Two equipment shelves stand above the floor of a small rover's body, each on four supports. Please design the support; we need 40 a year.

With the floor's upper face as zero, the shelf's underside is at 110.5 mm. The floor is 3 mm sheet with a 7.3 mm hole at each support. The shelf is 1.5 mm sheet with a 5.5 mm hole. M5 x 12 screws are used at both ends, those from below with a 1 mm washer. The shelf must come off from above while its supports stay put.

A loaded shelf weighs about 1 kg, and jolts reach 3 g in any direction. A motor drive passes beside some of the supports, its surface 11 mm from their centre line. It is dry inside the body.

A round bar tapped at both ends does the whole job, so I take drawn 6061 bar of 10 mm; only its ends need machining. At that diameter it clears the drive by 6 mm.

Jolts of 3 g on 1 kg push each of the four supports sideways with about 7.4 N. Even if the foot took it alone, that is 0.8 Nm on a 10 mm bar with a 5 mm hole, about 9 MPa.

A 7 mm spigot, 1.5 mm long, drops into the floor's hole. It places the pillar before its screw is in, and being shorter than the floor is thick, it lets the screw clamp the shoulder down. The M5 threads are 14 mm deep, more than either screw reaches. Each end has its own screw, so the shelf lifts off while the pillar stays on the floor.

The model, in FreeCAD:

```python
"""Pillar."""

import FreeCAD as App
import Part
from FreeCAD import Vector

THIN = 1.5
THICK = 3
FLOOR_Z = 100
INSIDE_Z = FLOOR_Z + THICK
SHELF_Z = 215
PILLAR_D = 10
PILLAR_TAP = 14
PILLAR_SPIGOT, PILLAR_EDGE = (7, 1.5), 0.3  # centres it in the floor
PILLAR_L = SHELF_Z - THIN - INSIDE_Z


def rims(part, *circles):
    """The round edges about z at the given (diameter, z)."""
    return [e for e in part.Edges if isinstance(e.Curve, Part.Circle)
            and any(abs(e.Curve.Radius - d / 2) < 1e-3 and (e.Curve.Center - Vector(0, 0, z)).Length < 1e-3
                    for d, z in circles)]


pillar = Part.makeCylinder(PILLAR_D / 2, PILLAR_L)
spigot = Part.makeCylinder(PILLAR_SPIGOT[0] / 2, PILLAR_SPIGOT[1], Vector(0, 0, -PILLAR_SPIGOT[1]))
pillar = pillar.fuse(spigot).removeSplitter()
pillar = pillar.makeChamfer(
    PILLAR_EDGE, rims(pillar, (PILLAR_D, PILLAR_L), (PILLAR_SPIGOT[0], -PILLAR_SPIGOT[1])))
for z, direction in ((-PILLAR_SPIGOT[1], 1), (PILLAR_L, -1)):
    pillar = pillar.cut(Part.makeCylinder(5 / 2, PILLAR_TAP, Vector(0, 0, z), Vector(0, 0, direction)))  # M5

result = pillar
Part.show(result)
```
